A servo motor's encoder and spare lead length need a closed, removable lid at the rear end. Measure from the joint face, z outward, with x and y from the motor axis.

- Rear housing: about 54.4 mm square outside; its mouth is 49.8 mm square with 2.5 mm corners and narrows inward by 1.2° a side.
- M3 threads in the housing at (±18, 22.5) and (±22.5, -18), from 0.8 to 8.9 mm below the joint.
- A rubber gasket lies in the housing's face and must be pressed flush with the joint.
- Inside: encoder 35 mm across up to z 10, a screw head on the axis up to z 12.5, and leads up to z 7.5, between y 5 and 19.5 and out to x ±23.2, clear of the screws.
- The lid has to find its own position before the screws go in.
- Indoor use, IP50; 6,000 a year.

A deep lid with bosses and locating tabs comes out of a die complete, so I cast it in A380 and only paint it. No face needs machining, because the gasket takes up the cast surface.

It is 17 mm high with a 2.2 mm top. The inside roof is at z 14.8, which clears the screw head by 2.3 mm. The side walls are about 2.3 mm at the joint and the outside has 1° of draft.

The screws run the full height through 6.4 mm bosses that grow out of the walls. M3 x 25 leaves 8 mm below the joint, just short of the thread's end. The bosses also press the gasket round each screw.

Four tabs, one in the middle of each side, reach 2.8 mm into the housing's mouth with 0.25 mm of play and centre the lid. They stand on ribs that run up to the roof. A raised panel in two fields, 1.2 mm high, decorates the top.

CAD program (CadQuery, mm):

```python
"""Cover."""

from math import radians, tan
import cadquery as cq

SIDE, CORNER_R = 55, 4
HALF = SIDE / 2
REAR_L = 30
COVER_L = 17
DRAFT_OUT = 1
CAST_R = 0.8  # inside corners of castings
CLEARANCE = {2.5: 2.9, 3: 3.4}
REAR_DRAFT = 0.6
ROOM_SIDE = 49.8
ROOM_R = 2.5
ROOM_DRAFT = 1.2
COVER_SIDE = SIDE - 2 * REAR_L * tan(radians(REAR_DRAFT))
COVER_SCREWS = [(-18, 22.5), (18, 22.5), (-22.5, -18), (22.5, -18)]
COVER_EDGE_R, PANEL_AF, PANEL_H, PANEL_R, PANEL_GAP = 0.8, 47, 1.2, 11, (10.6, 12.4)
COVER_TOP_T = 2.2
COVER_BOSS_D = 6.4
TAB_W, TAB_T, TAB_H, TAB_PLAY = 5, 2, 2.8, 0.25


def slope(angle):
    return tan(radians(angle))


def rounded_square(side, r):
    return cq.Sketch().rect(side, side).vertices().fillet(r)


def cover_bosses(plane, d):
    """Adds to the workplane a boss from the nearest wall to each cover screw."""
    for x, y in COVER_SCREWS:
        if y > 0:
            plane = plane.pushPoints([(x, y + d / 2)]).slot2D(2 * d, d, 90)
        else:
            plane = plane.pushPoints([(x + (d / 2 if x > 0 else -d / 2), y)]).slot2D(2 * d, d)
    return plane


def drafted_room(z, depth, boss_d):
    """The room under the cover, from the joint at z: a drafted square, less the bosses."""
    room = (
        cq.Workplane("XY", origin=(0, 0, z))
        .placeSketch(rounded_square(ROOM_SIDE, ROOM_R))
        .extrude(depth, taper=ROOM_DRAFT)
    )
    bosses = cover_bosses(cq.Workplane("XY", origin=(0, 0, z)), boss_d).extrude(depth, taper=-ROOM_DRAFT)
    return room.cut(bosses)


roof = COVER_L - COVER_TOP_T
cover = (
    cq.Workplane("XY")
    .placeSketch(rounded_square(COVER_SIDE, CORNER_R))
    .extrude(COVER_L, taper=DRAFT_OUT)
    .faces(">Z")
    .edges()
    .fillet(COVER_EDGE_R)
)

# raised panel: an octagon in two fields
far, near, (below, above) = PANEL_AF / 2, PANEL_AF / 2 * slope(22.5), PANEL_GAP
lower_field = (
    cq.Sketch()
    .polygon([(-far, below), (-far, -near), (-near, -far), (near, -far), (far, -near), (far, below), (-far, below)])
    .vertices("not >Y")
    .fillet(PANEL_R)
    .reset()
    .vertices(">Y")
    .fillet(CORNER_R)
    .reset()
)
upper_field = (
    cq.Sketch()
    .polygon([
        (above - far - near, above),
        (far + near - above, above),
        (near, far),
        (-near, far),
        (above - far - near, above),
    ])
    .vertices(">Y")
    .fillet(PANEL_R)
    .reset()
    .vertices("<Y")
    .fillet(COVER_EDGE_R)
    .reset()
)
for field in (lower_field, upper_field):
    cover = cover.union(
        cq.Workplane("XY", origin=(0, 0, COVER_L)).placeSketch(field).extrude(PANEL_H, taper=15)
    )

cover = cover.cut(drafted_room(0, roof, COVER_BOSS_D))
cover = cover.edges().filter(lambda edge: abs(edge.Center().z - roof) < 0.001).fillet(CAST_R)

# four tabs, on ribs inside the walls, centre the cover in the rear housing
face, back = ROOM_SIDE / 2 - TAB_PLAY, ROOM_SIDE / 2 - TAB_PLAY - TAB_T
tab = (
    cq.Workplane("XZ")
    .polyline([
        (back, -TAB_H),
        (face - 0.4, -TAB_H),
        (face - 0.05, -TAB_H / 2),
        (face, 0),
        (face + 1, 0),
        (face + 1, roof),
        (back - 0.7, roof),
    ])
    .close()
    .extrude(TAB_W, both=True)
    .intersect(
        cq.Workplane("YZ")
        .polyline([
            (-TAB_W / 2, -TAB_H),
            (TAB_W / 2, -TAB_H),
            (TAB_W / 2 + 0.7, roof),
            (-TAB_W / 2 - 0.7, roof),
        ])
        .close()
        .extrude(HALF)
    )
)
for angle in (0, 90, 180, 270):
    cover = cover.union(tab.rotate((0, 0, 0), (0, 0, 1), angle))

screw_hole = cq.Solid.makeCone(CLEARANCE[3] / 2 + 0.4, CLEARANCE[3] / 2, COVER_L)
cover = cover.cut(
    cq.Workplane("XY").pushPoints(COVER_SCREWS).eachpoint(lambda loc: screw_hole.moved(loc))
)

result = cover
```
